- Keeps a guide block from being pulled off the top of a vertical rail while the lift cylinder is out for service. The arm then weighs 6 kg and is moved by hand.
- Is fixed to an upright, 48 x 10 mm, with the rail on its face, 23 mm wide and 22 high.
- The upright has two M4 threads through that face, 18 mm either side of the rail's middle and 221 mm above its foot.
- The block rises to 605 mm on a scale where the upright's foot is at 400 and its top at 640. In normal work it must not touch.
- The block's end reaches from 5.5 to 36 mm out from the upright's face. On its upper end stands a grease nipple, 12 mm high and 8 mm across flats, with its middle 30 mm out from that face.
- Two a year, indoors, some oil mist.

The collar only has to catch an arm that is moved by hand, and two pieces a year pay for no mould, so it is printed in PA12 powder and dyed black.

It is 22 mm high and starts 210 mm above the upright's foot, which leaves 5 mm to the block at the top of its stroke. It stands 23.5 mm out from the upright's face, so a block that rises further must run into it. The grease nipple, whose corners come to 25.4 mm from that face, passes in front with 1.9 mm to spare.

The window follows upright and rail, with 0.3 mm of play at their sides for the scatter of printing. The walls round them are 1.2 mm, thick enough to print soundly. The front slopes from the upright's full width to the rail's. Two counterbores sink through the slopes and leave 4 mm under the M4 heads.

The part in CadQuery (millimetres):

```python
"""Top cap. A collar round upright and rail, which keeps the Z block on while the cylinder is off.

The upright's face is x = 0. The collar's lower face is z = 0, 210 mm above the upright's foot.
"""

import cadquery as cq

BOTH = (-1, 1)
CLEARANCE = {3: 3.4, 4: 4.5, 5: 5.5, 6: 6.6, 8: 9.0}
COUNTERBORE = {4: 8, 5: 10, 6: 11}
PLATE_T = 10
RAIL_W = 23
RAIL_H = 22
BLOCK_W = 48
CAP_H = 22
CAP_WALL, CAP_PLAY = 1.5, 0.3  # the play comes off the wall, and leaves 1.2 to print
CAP_SCREW_Y, CAP_GRIP = 18, 4

side, tip = BLOCK_W / 2 + CAP_WALL, RAIL_W / 2 + CAP_WALL
outer, inner = -PLATE_T - CAP_WALL, RAIL_H + CAP_WALL

upright = cq.Workplane("XY", origin=(-PLATE_T - CAP_PLAY, 0, 0)).box(
    PLATE_T + CAP_PLAY, BLOCK_W + 2 * CAP_PLAY, CAP_H, centered=(False, True, False)
)
rail = cq.Workplane("XY").box(
    RAIL_H + CAP_PLAY, RAIL_W + 2 * CAP_PLAY, CAP_H, centered=(False, True, False)
)

cap = (
    cq.Workplane("XY")
    .polyline([(outer, -side), (CAP_GRIP, -side), (inner, -tip), (inner, tip), (CAP_GRIP, side), (outer, side)])
    .close()
    .extrude(CAP_H)
    .edges("|Z")
    .fillet(CAP_WALL)
    .cut(upright)
    .cut(rail)
    .copyWorkplane(cq.Workplane("YZ", origin=(inner, 0, CAP_H / 2)))
    .pushPoints([(s * CAP_SCREW_Y, 0) for s in BOTH])
    .cboreHole(CLEARANCE[4], COUNTERBORE[4], inner - CAP_GRIP, depth=inner)
)

result = cap
```
